- Shows the maker's name and the model on the front of an industrial sewing machine's arm.
- Sits on a flat, painted iron face that leans back 10° from upright. The free strip is 110 mm long and 24 mm high.
- The wall behind is about 7 mm thick, and an oiled linkage moves inside it.
- Must lie flat, with nothing that catches thread or cloth.
- Sees lint, oil mist and daily wiping; carries no load.
- 300 a year.

Nothing loads this plate, so it only has to stay flat, resist oil and be cheap to cut in small numbers. I take 1 mm 5052 aluminium sheet, which doesn't rust when the oil film is wiped off.

It is glued. Screws or pins would mean holes in a wall with an oiled linkage behind it, and their heads would catch thread. So the plate has no holes at all.

The outline is 96 mm long, 15 mm high at the ends and about 22 mm in the middle, with bowed long edges. That leaves a margin all round inside the 110 × 24 mm strip. Laser cutting follows the bowed edges as easily as straight ones and needs no punch, which suits 300 a year.

A blank plate would show neither the maker's name nor the model. Both are engraved 0.1 mm deep, one above the other in capitals about 5 mm high, so that wiping doesn't take them off and thread slides over them. Each line has room for about 16 capitals. The brief doesn't give the two names, so the words MAKER and MODEL hold their places in the program; the lead engineer must give the real ones before the plate is made.

Its four end corners stand 1 mm proud of the paint, where sharp ones could catch thread or the wiping cloth. So they have a 2 mm radius, and the front edge is deburred all round.

The part in FreeCAD (millimetres):

```python
"""Name plate."""

import FreeCAD as App
import Part
from FreeCAD import Vector

# DejaVu Sans, in font units: advance width and contours of each letter.
# A contour lists its points (x, y); a curve is (control x, control y, x, y).
EM, ASCENT, DESCENT = 2048, 1901, 483
GLYPHS = {
    "A": (1401, [
        [(586, 1493), (815, 1493), (1384, 0), (1174, 0), (1038, 383), (365, 383),
         (229, 0), (16, 0)],
        [(700, 1294), (426, 551), (975, 551)],
    ]),
    "D": (1577, [
        [(201, 1493), (616, 1493), (1050, 1493, 1253, 1312.5), (1456, 1132, 1456, 748),
         (1456, 362, 1252, 181), (1048, 0, 616, 0), (201, 0)],
        [(403, 1327), (403, 166), (647, 166), (956, 166, 1099.5, 306),
         (1243, 446, 1243, 748), (1243, 1048, 1099.5, 1187.5), (956, 1327, 647, 1327)],
    ]),
    "E": (1294, [
        [(201, 1493), (1145, 1493), (1145, 1323), (403, 1323), (403, 881), (1114, 881),
         (1114, 711), (403, 711), (403, 170), (1163, 170), (1163, 0), (201, 0)],
    ]),
    "K": (1343, [
        [(201, 1493), (403, 1493), (403, 862), (1073, 1493), (1333, 1493), (592, 797),
         (1386, 0), (1120, 0), (403, 719), (403, 0), (201, 0)],
    ]),
    "L": (1141, [
        [(201, 1493), (403, 1493), (403, 170), (1130, 170), (1130, 0), (201, 0)],
    ]),
    "M": (1767, [
        [(201, 1493), (502, 1493), (883, 477), (1266, 1493), (1567, 1493), (1567, 0),
         (1370, 0), (1370, 1311), (985, 287), (782, 287), (397, 1311), (397, 0), (201, 0)],
    ]),
    "O": (1612, [
        [(807, 1520), (1121, 1520, 1309, 1309.5), (1497, 1099, 1497, 745),
         (1497, 392, 1309, 181.5), (1121, -29, 807, -29), (492, -29, 303.5, 181),
         (115, 391, 115, 745), (115, 1099, 303.5, 1309.5), (492, 1520, 807, 1520)],
        [(807, 1356), (587, 1356, 457.5, 1192), (328, 1028, 328, 745),
         (328, 463, 457.5, 299), (587, 135, 807, 135), (1027, 135, 1155.5, 299),
         (1284, 463, 1284, 745), (1284, 1028, 1155.5, 1192), (1027, 1356, 807, 1356)],
    ]),
    "R": (1423, [
        [(909, 700), (974, 678, 1035.5, 606), (1097, 534, 1159, 408), (1364, 0), (1147, 0),
         (956, 383), (882, 533, 812.5, 582), (743, 631, 623, 631), (403, 631), (403, 0),
         (201, 0), (201, 1493), (657, 1493), (913, 1493, 1039, 1386),
         (1165, 1279, 1165, 1063), (1165, 922, 1099.5, 829), (1034, 736, 909, 700)],
        [(403, 1327), (403, 797), (657, 797), (803, 797, 877.5, 864.5),
         (952, 932, 952, 1063), (952, 1194, 877.5, 1260.5), (803, 1327, 657, 1327)],
    ]),
}


def text_solids(text, size, depth, center):
    """Solids of a line of text, rising by depth from its center point."""
    scale = size / EM
    pen = -sum(GLYPHS[letter][0] for letter in text) / 2
    baseline = -(ASCENT - DESCENT) / 2
    solids = []
    for letter in text:
        advance, contours = GLYPHS[letter]
        wires = []
        for contour in contours:
            edges = []
            start = contour[0]
            last = start
            for step in contour[1:] + [start]:
                end = step[-2:]
                if end == last:
                    continue
                points = [last, step[:2], end] if len(step) == 4 else [last, end]
                poles = [
                    center + Vector((pen + x) * scale, (baseline + y) * scale, 0)
                    for x, y in points
                ]
                if len(poles) == 3:
                    curve = Part.BezierCurve()
                    curve.setPoles(poles)
                else:
                    curve = Part.LineSegment(poles[0], poles[1])
                edges.append(curve.toShape())
                last = end
            wires.append(Part.Wire(edges))
        face = Part.makeFace(wires, "Part::FaceMakerBullseye")
        solids.append(face.extrude(Vector(0, 0, depth)))
        pen += advance
    return solids


outline = Part.makePolygon([
    Vector(x, y, 0)
    for x, y in [(-48, -7.5), (0, -13), (48, -7.5), (48, 7.5), (0, 13), (-48, 7.5), (-48, -7.5)]
])
plate = Part.Face(outline).extrude(Vector(0, 0, 1))

# Upright edges are the only ones centred at half the thickness
middle = [
    e for e in plate.Edges
    if abs(e.CenterOfMass.z - 0.5) < 0.01 and abs(e.CenterOfMass.x) < 0.01
]
plate = plate.makeFillet(300, middle)
corners = [
    e for e in plate.Edges
    if abs(e.CenterOfMass.z - 0.5) < 0.01 and abs(e.CenterOfMass.x) > 47.99
]
plate = plate.makeFillet(2, corners)

maker, model = "MAKER", "MODEL"  # stand-ins, until the real names are given

# Engraved in the front face, whose edge is deburred all round
letters = text_solids(maker, 7, 0.1, Vector(0, 4, 0.9))
letters += text_solids(model, 7, 0.1, Vector(0, -4, 0.9))
result = plate.cut(Part.makeCompound(letters))

Part.show(result)
```
